A 3 kg wafer cassette sits on this table, which is levelled on three feet while clean air flows down past it. From the cassette's centre, with y toward its closed side, M12 × 1 bushes form the feet at (±93, −102) and (0, 76), and ball-headed pins of 6 mm locate the table at (±80, −102). The table reaches 110 mm to each side and to y = 105. It also closes a housing whose opening spans x −179 to 111 and y −114 to −29. Two M8 × 1 sensors screw in at (−24, 0) and (0, −102). Six cassette guides each need two M3 threads 14 mm apart, centred at (±91.8, −75), (±100.2, 75) and (0, ±14.4). A jam can press 650 N on the rear edge. 120 are made a year.

Thickness comes first, since a full cassette must not bow the table. Between front and rear feet the span is 178 mm. Counting only the 128 mm of width left beside the air windows, 29 N bends a 6 mm plate by 0.02 mm; 3 mm would give 0.17. Six millimetres also gives the M12 × 1 holes six full threads.

In a jam the rear edge overhangs its foot by 29 mm. If the land between the windows took it all, the stress would be 650 × 29/168 = 112 MPa, still well within 6061-T6.

The outline joins the cassette's table to a strip that closes the housing with a 1 mm gap along its walls. Two windows, 46 × 54 mm, let air down behind the cassette's centre. One locating pin has a round hole and the other a slot that points at it, so the plate can tilt without binding. It is milled from 6061, with the feet's and sensors' threads drilled in a jig, and anodised black.

The model, in build123d:

```python
"""Platform plate, with z up from its underside. The cassette's centre, from which the brief measures, lies at x = 34, y = 119."""

from dataclasses import dataclass
from math import radians, tan
from build123d import *

Y = Vector(0, 1, 0)
Z = Vector(0, 0, 1)
PITCH = {2.5: 0.45, 3: 0.5, 4: 0.7, 5: 0.8, 8: 1, 12: 1}  # M8 and M12 are fine threads
CLEAR = {2.5: 2.9, 3: 3.4, 4: 4.5, 5: 5.5}
SUNK = 0.2  # countersunk heads lie this far under the face
DRILL_POINT = 140


@dataclass
class Holes:
    """Like holes in one piece: where they enter, the way in, their diameter and depth."""
    name: str
    at: list
    way: Vector
    d: float
    depth: float
    kind: str = "drilled"  # or tapped, reamed, slotted
    blind: float = 0  # how much further the drill goes in a blind hole
    mouth: float = 0  # diameter of a 90 degree countersink
    counterbore: tuple = (0, 0)  # diameter, depth
    slide: Vector = None  # of a slot, from the centre of one end to that of the other

    @property
    def core(self):
        if self.kind == "reamed":
            return round(self.d - 0.2, 1)
        return self.d - PITCH[self.d] if self.kind == "tapped" else self.d

    @property
    def point(self):
        return self.core / 2 / tan(radians(DRILL_POINT / 2))

    def seats(self, place=Location(), proud=0):
        """Where the screws or pins of these holes bear, with z pointing out."""
        down = self.counterbore[1] + (SUNK if self.mouth and self.kind == "drilled" else 0) - proud
        return [place * Plane(Vector(p) + self.way * down, z_dir=-self.way).location for p in self.at]

    def exits(self, place, other=Location()):
        """Where the holes come out, in the coordinates of the piece that lies behind them."""
        return [(other.inverse() * place * Pos(Vector(p) + self.way * self.depth)).position for p in self.at]

    def threads(self):
        return [thread(False, self.d, Vector(p) + self.way * self.counterbore[1], Vector(p) + self.way * self.depth) for p in self.at]


def clearance(name, at, way, screw, depth, **more):
    return Holes(name, at, way, CLEAR[screw], depth, **more)


def tapped(name, at, way, screw, depth, blind=3, **more):
    """blind: pitches of drilled hole under the thread; 0 for a hole that goes through."""
    return Holes(name, at, way, screw, depth, "tapped", blind * PITCH[screw], **more)


def reamed(name, at, way, d, depth, blind=0):
    return Holes(name, at, way, d, depth, "reamed", blind, mouth=d + 0.6)


def locating(name, pins, way, d, depth, blind=0):
    """A reamed hole for the first of two pins, and for the second a slot that points at it."""
    first, second = map(Vector, pins)
    return [reamed(name, [first], way, d + PIN_FIT, depth, blind),
            Holes(name, [second], way, d + PIN_FIT, depth, "slotted", blind, slide=(second - first).normalized() * PIN_SLIDE)]


def thread(male, d, start, end):
    return {"male": male, "d": d, "pitch": PITCH[d], "from": list(start), "to": list(end)}


PIN_D = 4
PIN_SLIDE = 1
PIN_FIT = 0.02
PLATFORM_X, PLATFORM_Y, PLATFORM_Z, PLATFORM_TURN = -30, 139.5, 12, -6
PLATFORM_L = 300
PLATFORM_DEPTH = 95
PLATFORM_H = 53
PLATFORM_NOSE_R = 22
PLATFORM_WALL = 5
PLATE_T, PLATE_GAP, PLATE_FLOAT, PLATE_R, PLATE_INSIDE_R = 6, 1, 2, 8, 5.5
TABLE_W = 220
TABLE_DEPTH = 224
TABLE_WINDOW_W, TABLE_WINDOW_PITCH, TABLE_WINDOW_Y, TABLE_WINDOW_R = 46, 86, (152, 206), 12
CASSETTE_X = PLATFORM_L / 2 - PLATFORM_WALL - PLATE_GAP - TABLE_W / 2
CASSETTE_MOUTH, CASSETTE_FEET, CASSETTE_BAR, CASSETTE_Y, CASSETTE_PLAY = 206, 178, 6.35, 119, 0.2
WAFER_D = 200
LOCATOR_H = 8
LOCATOR_PITCH = 14
LOCATOR_SPREAD = 75
LOCATOR_SCREW_Y, LOCATOR_SLIDE = 11, 6.5  # set to the cassette in use: crossbars to 12.7, open sides of 200 to 212, feet of 172 to 184
LEVEL_SPREAD, LEVEL_FRONT_Y, LEVEL_REAR_Y = 93, 17, 195
LEVEL_POINTS = [(CASSETTE_X - LEVEL_SPREAD, LEVEL_FRONT_Y), (CASSETTE_X + LEVEL_SPREAD, LEVEL_FRONT_Y), (CASSETTE_X, LEVEL_REAR_Y)]
TABLE_PIN_INSET = 13
BALL_SHANK_L = 6
BALL_D = 6
BUSH_THREAD = 12
BARREL_D = 8
SWITCH_AT = (CASSETTE_X - 24, CASSETTE_Y)  # beside its locators, where only a seated crossbar presses it
SLIDE_OUT_AT = (CASSETTE_X, CASSETTE_Y - WAFER_D / 2 - 2)  # the light that it watches comes down 2 ahead of all the wafers
PLATFORM = Pos(PLATFORM_X, PLATFORM_Y, PLATFORM_Z) * Rot(0, 0, PLATFORM_TURN)
PLATE = PLATFORM * Pos(0, 0, PLATFORM_H - PLATE_T)
POST_TOP = PLATFORM_H - PLATE_T - PLATE_FLOAT
NEST = PLATE * Pos(CASSETTE_X, CASSETTE_Y, PLATE_T)
LOCATORS = [*[NEST * Pos(side * (CASSETTE_MOUTH / 2 - CASSETTE_PLAY), -LOCATOR_SPREAD, 0) * Rot(0, 0, side * 90) for side in (1, -1)],
            *[NEST * Pos(side * (CASSETTE_FEET / 2 + CASSETTE_PLAY), LOCATOR_SPREAD, 0) * Rot(0, 0, -side * 90) for side in (1, -1)],
            *[NEST * Rot(0, 0, turn) * Pos(0, CASSETTE_BAR / 2 + CASSETTE_PLAY, 0) for turn in (0, 180)]]


def behind(holes, places, other=Location()):
    return [p for place in places for p in holes.exits(place, other)]


def row(count, pitch):
    return [(k - (count - 1) / 2) * pitch for k in range(count)]


LOCATOR_HOLES = clearance("locator screws", [(x, LOCATOR_SCREW_Y, LOCATOR_H) for x in row(2, LOCATOR_PITCH)], -Z, 3, LOCATOR_H,
                          kind="slotted", slide=Y * LOCATOR_SLIDE, counterbore=(7.5, 3.7))
TABLE_PINS = reamed("table pins", [(CASSETTE_X + x, LEVEL_FRONT_Y, POST_TOP) for x in row(2, 2 * (LEVEL_SPREAD - TABLE_PIN_INSET))], -Z, PIN_D - PIN_FIT,
                    BALL_SHANK_L + 0.5, blind=1.5)
BARREL_THREADS = tapped("switch and slide-out sensor", [(*p, PLATE_T) for p in (SWITCH_AT, SLIDE_OUT_AT)], -Z, BARREL_D, PLATE_T, blind=0)
PLATE_HOLES = [
    BARREL_THREADS,
    tapped("levelling bushes", [(x, y, PLATE_T) for x, y in LEVEL_POINTS], -Z, BUSH_THREAD, PLATE_T, blind=0),
    tapped("locator screws", behind(LOCATOR_HOLES, LOCATORS, PLATE), -Z, 3, PLATE_T, blind=0),
    *locating("table pins", [(x, y, 0) for x, y, _ in TABLE_PINS.at], Z, BALL_D, PLATE_T)]


def turned(profile):
    """A solid of revolution about z from its (radius, z) corners."""
    with BuildPart() as part:
        with BuildSketch(Plane.XZ):
            Polygon(*profile, align=None)
        revolve(axis=Axis.Z)
    return part.part


def drill(*groups):
    """Cuts groups of holes from the piece being built."""
    for g in groups:
        if g.slide:
            for width, depth in [(g.d, g.depth), g.counterbore][:2 if g.counterbore[0] else 1]:
                with BuildSketch(*[Plane(p, x_dir=g.slide, z_dir=g.way) for p in g.at]) as slots:
                    SlotCenterToCenter(g.slide.length, width)
                extrude(slots.sketch, amount=depth, dir=g.way, mode=Mode.SUBTRACT)
            continue
        r, (bore_d, bore_depth) = g.d / 2, g.counterbore
        mouth = [(g.mouth / 2, 0), (r, r - g.mouth / 2)] if g.mouth else [(bore_d / 2, 0), (bore_d / 2, -bore_depth), (r, -bore_depth)] if bore_d else [(r, 0)]
        bottom = -g.depth - g.blind
        end = [(g.core / 2, -g.depth), (g.core / 2, bottom), (0, bottom - g.point)] if g.blind else [(0, -g.depth)]
        tool = turned([(0, 0), *mouth, (r, -g.depth), *end])
        with Locations(*[Plane(p, z_dir=-g.way).location for p in g.at]):
            add(tool, mode=Mode.SUBTRACT)


def span(xs, ys, radius=0, mode=Mode.ADD):
    """A rectangle between two x and two y, in the sketch being drawn."""
    with Locations((sum(xs) / 2, sum(ys) / 2)):
        size = abs(xs[1] - xs[0]), abs(ys[1] - ys[0])
        return RectangleRounded(*size, radius, mode=mode) if radius else Rectangle(*size, mode=mode)


def about(size, middle=0):
    return middle - size / 2, middle + size / 2


def corner(sketch, x, y):
    return sketch.vertices().sort_by_distance((x, y, 0))[0]


def platform_outline(inset, radius):
    with BuildSketch() as outline:
        span(about(PLATFORM_L - 2 * inset), (inset, PLATFORM_DEPTH - inset))
        ends = outline.vertices().sort_by_distance((PLATFORM_L / 2, 0, 0))
        fillet(ends[1:], radius)
        fillet(corner(outline, PLATFORM_L / 2, 0), PLATFORM_NOSE_R - inset)
    return outline.sketch


inset, table = PLATFORM_WALL + PLATE_GAP, about(TABLE_W, CASSETTE_X)
with BuildPart() as part:
    with BuildSketch() as outline:
        add(platform_outline(inset, PLATE_R))
        span(table, (PLATFORM_DEPTH / 2, TABLE_DEPTH), PLATE_R)
        fillet(corner(outline, table[0], PLATFORM_DEPTH - inset), PLATE_INSIDE_R)
        for x in row(2, TABLE_WINDOW_PITCH):  # these let the clean air down
            span(about(TABLE_WINDOW_W, CASSETTE_X + x), TABLE_WINDOW_Y, TABLE_WINDOW_R, Mode.SUBTRACT)
    extrude(amount=PLATE_T)
    drill(*PLATE_HOLES)

result = part.part
```
